A hand sifter hangs under a flour bin. This part turns two wire hoops inside its cup. 300 a year.

Datum: the cup's centre on the shaft's axis; x toward the cook.
- Bushes, bore 8.1, at x = ±50.5 to ±56; a washer 1.6 thick is soldered on outside each.
- Hoops of 2 mm wire, each with two straight legs: at x = -48 and 44 on one, at -44 and 48 on the other, 90 degrees apart. They are too wide to pass the bushes.
- Handgrip: 20 across, 30 long, bore 8.5, turning freely between a washer and a push-on clip for 8 mm shaft.
- The cup's flange lies 39.5 above the axis and reaches x = 82.
- A door closes at x = 145.
- Hand force up to 20 N; in contact with flour.

The bushes and clip call for an 8 mm shaft, so I bend the whole crank from one 8 mm mild steel rod, with two bends of 10 mm centreline radius.

The offset is 30 mm. The grip then sweeps 40 mm from the axis and would touch the flange, so the arm stands at x = 94 and the grip begins at 107, outside it. The rod ends at x = 140, 5 mm short of the door. The tail, at x = -62, leaves room for the washer behind the rear bush.

Because the hoops can't pass the bushes, the shaft goes in first and their legs are then pushed through four 2.1 mm cross holes and soldered. The hole at x = 48 is the weakest place: 20 N on the grip bends it with about 1.3 Nm, some 47 MPa, which is low for this steel. Tin keeps it clean and takes the solder.

The model, in CadQuery:

```python
"""Crank."""

import cadquery as cq

CRANK_D, CRANK_R, CRANK_TAIL, CRANK_X, THROW, CRANK_END = 8, 10, 62, 94, 30, 140
BEATER_D = 2
BEATER_R = 46
BEATER_SHIFT = 2
BEATER_ANGLE = 45
SIDES = (-1, 1)

path = (
    cq.Workplane("XZ")
    .moveTo(-CRANK_TAIL, 0)
    .lineTo(CRANK_X - CRANK_R, 0)
    .tangentArcPoint((CRANK_X, -CRANK_R), relative=False)
    .lineTo(CRANK_X, -THROW + CRANK_R)
    .tangentArcPoint((CRANK_X + CRANK_R, -THROW), relative=False)
    .lineTo(CRANK_END, -THROW)
)

result = cq.Workplane("YZ", origin=(-CRANK_TAIL, 0, 0)).circle(CRANK_D / 2).sweep(path)

for s in SIDES:
    holes = (
        cq.Workplane("XY")
        .pushPoints([(-BEATER_R, 0), (BEATER_R, 0)])
        .circle((BEATER_D + 0.1) / 2)
        .extrude(CRANK_D, both=True)
        .rotate((0, 0, 0), (1, 0, 0), s * BEATER_ANGLE)
        .translate((s * BEATER_SHIFT, 0, 0))
    )
    result = result.cut(holes)
```
